This part joins a drone motor's fixed windings and both its bearings to the pod below. 18,000 a year.

Heights are from the pod's upper face, on the motor's axis:
- Pod roof: 2.5 mm thick, with a 26 mm hole and four M3 clearance holes on a 36 mm circle; screws come from below.
- Stator: 27 mm bore, from 8.5 to 26.5 mm. Its coils begin at 19 mm radius and overhang each end by 3 mm.
- Two bearings, 10 x 22 x 6 mm: from -2 to 4 mm, and from 23 to 29 mm. The lower one's outer ring is tight and takes the thrust. The upper one's must slide, on a wave washer that works in a 1 mm gap below it.
- A cable grommet lies on the roof from 22.8 mm radius outward. The spinning bell's underside is at 31 mm.
- Loads: 118 N upward from the rotor, 3 N m on the stator, 6,200 rpm.
- Heat from the coils should reach the pod. Outdoor use, with spray mist.

Both bearing seats and the stator seat must share one axis, which settles the process: I turn all three in one chucking, from 6061-T6 bar, with a back-boring tool reaching the lower seat through the bore. Aluminium also carries the coils' heat down into the pod. The part is anodised against spray, with both bearing seats masked: a coat of 0.01 mm would take about 0.01 mm off each bore, as much as the press fit itself.

The lower bearing seat is 21.99 mm, a press fit, and ends at a shoulder above the bearing. The rotor's upward pull therefore pushes the ring against metal and not out of its fit. The upper seat is 22.016 mm, so that ring slides, and it runs 1 mm deeper than the bearing for the wave washer. Between the seats the bore is 19 mm.

Outside, a 26.96 mm seat takes the stator with room for a bond, above a 30 mm shoulder that stays inside the coils. The flange is 44 mm across, clear of the grommet, and 4.5 mm thick, so its top lies 1 mm under the coils. It has four M3 threads. A 25.94 mm pilot centres the carrier in the pod's roof.

The part in CadQuery (millimetres):

```python
"""Stator carrier. z runs up the motor's axis, and the pod's upper face is at z = 13."""

import math
import cadquery as cq

LEAD_IN = 0.5
POD_WALL = 2.5
POD_TOP = 13
BEARING_D = 22
BEARING_W = 6
BEARING_Z = (11, 36)
TIGHT_SEAT = BEARING_D - 0.01
SLIP_SEAT = BEARING_D + 0.016
WAVE_GAP = 1
CARRIER_PILOT, CARRIER_FLANGE, CARRIER_TOP, CARRIER_SCREW_R = 26, 44, 17.5, 18
STATOR_BORE = 27
STATOR_Z = 21.5
BELL_Z = 42


def polar(r, angle):
    return r * math.cos(math.radians(angle)), r * math.sin(math.radians(angle))


CARRIER_SCREWS = [polar(CARRIER_SCREW_R, a + 45) for a in range(0, 360, 90)]
CARRIER_FOOT = POD_TOP - POD_WALL
CARRIER_OUTSIDE = [(CARRIER_PILOT / 2 - 0.43, CARRIER_FOOT), (CARRIER_PILOT / 2 - 0.03, CARRIER_FOOT + 0.4),
                   (CARRIER_PILOT / 2 - 0.03, POD_TOP), (CARRIER_FLANGE / 2, POD_TOP),
                   (CARRIER_FLANGE / 2, CARRIER_TOP), (15, CARRIER_TOP), (15, STATOR_Z), (STATOR_BORE / 2 - 0.02, STATOR_Z),
                   (STATOR_BORE / 2 - 0.02, BELL_Z - LEAD_IN), (STATOR_BORE / 2 - 0.52, BELL_Z)]
CARRIER_INSIDE = [(BEARING_D / 2 + 0.4, BELL_Z), (SLIP_SEAT / 2, BELL_Z - 0.4), (SLIP_SEAT / 2, BEARING_Z[1] - WAVE_GAP), (9.5, BEARING_Z[1] - WAVE_GAP),
                  (9.5, BEARING_Z[0] + BEARING_W), (TIGHT_SEAT / 2, BEARING_Z[0] + BEARING_W), (TIGHT_SEAT / 2, CARRIER_FOOT + 0.4), (BEARING_D / 2 + 0.4, CARRIER_FOOT)]

part = (
    cq.Workplane("XZ")
    .polyline(CARRIER_OUTSIDE + CARRIER_INSIDE)
    .close()
    .revolve(360, (0, 0), (0, 1))
)
screw_holes = cq.Workplane("XY").pushPoints(CARRIER_SCREWS).circle(1.5).extrude(BELL_Z)

result = part.cut(screw_holes)
```
